Bracket that fixes the gear centres of a brush drive in a small boat. One shape must serve port and starboard, turned half round; 100 a year.

Datum: brush shaft axis; x to the motor, y up, z outboard from the inner end of the bearing sleeve.

- Sleeve: 24.97 outside, must stop at z 0. A wheel's nose, 15 in diameter, meets the bearing's inner ring from inboard.
- Wheel: 47 outside, outboard face at z −6.
- Motor: output at x 37.5, front face at z 7, body outboard. Boss 12 × 6. Six M3 holes on a 31 circle about x 44.5, two of them straight above and below its centre.
- Pinion hub: 18 in diameter, z −5.5 to 0.5.
- Plywood base: top 37 below the axis, with a groove 2 deep for the foot from z −5.1 to 7.1, so that the foot stands 39 below the axis; M4 fixings from above at x −24, z 1 and x 24, z −1.
- Loads: 119 N sideways from the sleeve, 89 N between the gears, 1.4 N m from the motor.
- About 5 W of motor heat must reach the foot.

Gear centres and a bearing fit call for one machined piece, and the motor's heat calls for metal. So the block is milled from 12 mm thick aluminium 6061, with socket and motor holes in the same part.

The sleeve enters a 25 H7 socket, 7 deep from outboard. The 5 mm behind it narrows to a 19 mm bore. That lip stops the sleeve and shuts the bearing in, and the wheel's nose still passes through.

An arm runs from the arch round the socket to a 20 mm radius round the motor's face. It is cut back to a 4 mm web from the inboard side, which leaves 2.5 mm in front of the pinion's hub. The motor's boss fits a 12 mm hole, with six 3.4 mm holes round it.

The foot is 60 wide and 8 high. Its screw holes are 4.5 mm, so the sleeve can line the block up before the screws are tightened. A 20 mm hole below the socket saves weight. Turned half round about the vertical, the same block fits the other side of the boat, with its motor on the other side of the shaft.

The model, in CadQuery:

```python
"""Motor block. Here z counts outboard from the block's inboard face, which is z -5 in the brief; x and y are the brief's."""

import math
import cadquery as cq

KEEL_Z = 66  # 37 under water
FLOOR_H = 30
SEAT_SINK = 2
BASE_Z = KEEL_Z + FLOOR_H - SEAT_SINK
PLY_T = 9
M3_CLEAR = 3.4
M4_CLEAR = 4.5
SHAFT_Z = 140
SHOULDER_D = 19
BLOCK_T = 12
BLOCK_R = 16
FOOT_HALF = 30
FOOT_H = 8
FOOT_SCREW_X = 24
BLOCK_FILLET = 3.2
SOCKET_DEPTH = 7
WEB_T, WEB_R, LIGHT_HOLE, LIGHT_HOLE_Y = 4, 20, 20, -26
DADO = 2
FOOT_DROP = SHAFT_Z - (BASE_Z + PLY_T - DADO)
MODULE = 1
GEAR_TEETH = 45
PINION_TEETH = 30
GEAR_CENTRES = MODULE * (GEAR_TEETH + PINION_TEETH) / 2
MOTOR_OFFSET = 7
MOTOR_PCD = 31
BOSS_D = 12
MOTOR_HOLES = [(MOTOR_OFFSET + MOTOR_PCD / 2 * math.cos(math.radians(a)), MOTOR_PCD / 2 * math.sin(math.radians(a))) for a in range(30, 360, 60)]
MOTOR_FOOT_SCREWS = [(-FOOT_SCREW_X, BLOCK_T / 2), (FOOT_SCREW_X, (BLOCK_T - WEB_T) / 2)]
SLEEVE_D = 25


def on_circle(x, radius, angle):
    """A point of a circle centred at x on the X axis."""
    return (x + radius * math.cos(math.radians(angle)), radius * math.sin(math.radians(angle)))


def block_body():
    """A foot with an arch round the sleeve; an arm runs on round the motor's face."""
    top, centre = FOOT_H - FOOT_DROP, GEAR_CENTRES + MOTOR_OFFSET
    foot = [(-BLOCK_R, 0), (-BLOCK_R, top), (-FOOT_HALF, top), (-FOOT_HALF, -FOOT_DROP), (FOOT_HALF, -FOOT_DROP), (FOOT_HALF, top)]
    lean = math.degrees(math.asin((WEB_R - BLOCK_R) / centre))
    brace = math.degrees(math.atan2(top, FOOT_HALF - centre) + math.acos(WEB_R / math.hypot(top, FOOT_HALF - centre)))
    return (
        cq.Workplane("XY")
        .polyline(foot + [on_circle(centre, WEB_R, brace)])
        .threePointArc(on_circle(centre, WEB_R, (brace + 90 + lean) / 2), on_circle(centre, WEB_R, 90 + lean))
        .lineTo(*on_circle(0, BLOCK_R, 90 + lean))
        .threePointArc(on_circle(0, BLOCK_R, (270 + lean) / 2), (-BLOCK_R, 0))
        .close()
        .extrude(BLOCK_T)
        .edges("|Z")
        .edges(cq.selectors.BoxSelector((1 - FOOT_HALF, top - 0.1, 0), (FOOT_HALF + 1, top + 0.1, BLOCK_T)))
        .fillet(BLOCK_FILLET)
        .faces(">Z")
        .workplane(origin=(0, LIGHT_HOLE_Y, 0))
        .hole(LIGHT_HOLE)
    )


def sleeve_socket(thickness, depth):
    """H7, entered from outboard. Its floor stops the sleeve and shuts the inner bearing in."""
    seat, floor = SLEEVE_D / 2, thickness - depth
    return (
        cq.Workplane("XZ")
        .polyline([
            (0, 0), (SHOULDER_D / 2, 0), (SHOULDER_D / 2, floor), (seat, floor),
            (seat, thickness - 0.4), (seat + 0.4, thickness), (0, thickness),
        ])
        .close()
        .revolve(360, (0, 0, 0), (0, 1, 0))
    )


def web_relief():
    """Room for the pinion in front of the motor's web."""
    return (
        cq.Workplane("XY", origin=(BLOCK_R, FOOT_H - FOOT_DROP, 0))
        .box(2 * GEAR_CENTRES, 2 * FOOT_DROP, BLOCK_T - WEB_T, centered=False)
        .edges("|Z")
        .fillet(BLOCK_FILLET)
    )


foot_screws = (
    cq.Workplane("XZ", origin=(0, -FOOT_DROP, 0))
    .pushPoints(MOTOR_FOOT_SCREWS)
    .circle(M4_CLEAR / 2)
    .extrude(-(FOOT_H + 1))
)

result = (
    block_body()
    .cut(sleeve_socket(BLOCK_T, SOCKET_DEPTH))
    .cut(web_relief())
    .faces(">Z")
    .workplane(origin=(GEAR_CENTRES, 0, 0))
    .hole(BOSS_D)
    .pushPoints(MOTOR_HOLES)
    .hole(M3_CLEAR)
    .cut(foot_screws)
)
```
